This link joins a roller door's top slat to its drum. It pulls the curtain up, and when the door is shut it has to push down against anyone lifting it.

- Drum end: an 8 mm steel pin between two collars 101.4 mm apart. The link turns on it.
- Slat end: a hinge line 77 mm from the pin. The slat's edge is a hook, 2.2 mm inside radius and 1.3 mm thick, that opens downward and to the rear. The link must fit it, slide on from the side and let the slat turn 58°.
- The pull is up to 980 N, spread over the link's width.
- The push is up to 780 N, shared by the links of one door.
- Wound up, it must clear the drum, which reaches 57 mm from its axis between the collars; the pin is at 79 mm.
- Damp garage air.
- Five a door, 20,000 a year.

A strap could pull but not push, so the link is rigid. Both of its joints run straight across its width, which makes it a natural extrusion: 6063-T6 aluminium, sawn 100 mm wide. That leaves 0.7 mm to each collar.

The slat end is a pocket with a bead of 1.9 mm radius for the hook to turn on. The pull acts at the bead's centre and bends the pocket's back. That back is 2.0 mm thick: 6 x 980 x 5.2 / (100 x 2²) gives 76 MPa, plus 5 MPa of tension, against a yield of 170. A 1.3 mm wall, like the hook's own, would reach about 176 MPa. The toe under the bead is rounded to clear the hook as it turns.

A solid web, 2.4 mm thick, takes the push. At the drum end an eye with an 8.4 mm bore turns freely on the pin and has 2 mm of wall round it.

The model, in CadQuery:

```python
"""Locking arm."""

from math import asin, atan2, copysign, cos, degrees, dist, radians, sin
import cadquery as cq

PITCH = 77
WALL = 1.3  # the extruded, double-walled kind of slat
BEAD = 1.9
POCKET = 4.2
HEEL = POCKET + WALL  # outside of the pocket's front
ARM_W, ARM_EYE, PIN_D = 100, 6.2, 8
ARM_WALL, ARM_TOE, ARM_TOE_AT = 2, 2.7, -19  # back of the arm's pocket; radius and angle of its toe, which clears the slat's hook


def polar(r, angle, about=(0, 0)):
    return about[0] + r * cos(radians(angle)), about[1] + r * sin(radians(angle))


def belt(rounds):
    """The outline on YZ that runs anticlockwise from round to round: (x, y, radius), negative if hollow."""
    following_rounds = rounds[1:] + rounds[:1]
    runs = []
    for (*a, ra), (*b, rb) in zip(rounds, following_rounds):
        way = degrees(atan2(b[1] - a[1], b[0] - a[0]) - asin(round((rb - ra) / dist(a, b), 9)))
        runs.append((polar(ra, way - 90, a), polar(rb, way - 90, b), way))
    section = cq.Workplane("YZ").moveTo(*runs[0][0])
    for (start, end, way), following, (*centre, r) in zip(runs, runs[1:] + runs[:1], following_rounds):
        if dist(start, end) > 0.001:
            section = section.lineTo(*end)
        turn = (following[2] - way) % copysign(360, r)  # hollow rounds turn clockwise
        section = section.threePointArc(polar(r, way - 90 + turn / 2, centre), following[0])
    return section.close()


TROUGH, TROUGH_R = polar((BEAD + POCKET) / 2, -22), (POCKET - BEAD) / 2
POCKET_ROUNDS = [(-POCKET - WALL / 2, -2, WALL / 2), (0, 0, -POCKET), (*TROUGH, -TROUGH_R), (0, 0, BEAD)]


def arm_section():
    """The shaft's middle sags toward the curtain, so the two outer arms carry all of it: their pocket is thicker than a slat's."""
    root, neck, heel = 8, PITCH - 7.7, POCKET + ARM_WALL
    pocket = [*POCKET_ROUNDS, (*polar(heel - ARM_TOE, ARM_TOE_AT), ARM_TOE), (0, 0, heel)]
    return (
        belt([*pocket, (3.2, root, -2), (3.2, neck, -2), (0, PITCH, ARM_EYE), (-3.2, neck, -2), (-3.2, root, -2), (0, 0, HEEL)])
        .moveTo(0, PITCH)
        .circle(PIN_D / 2 + 0.2)
    )


arm = arm_section().extrude(ARM_W / 2, both=True)

result = arm
```
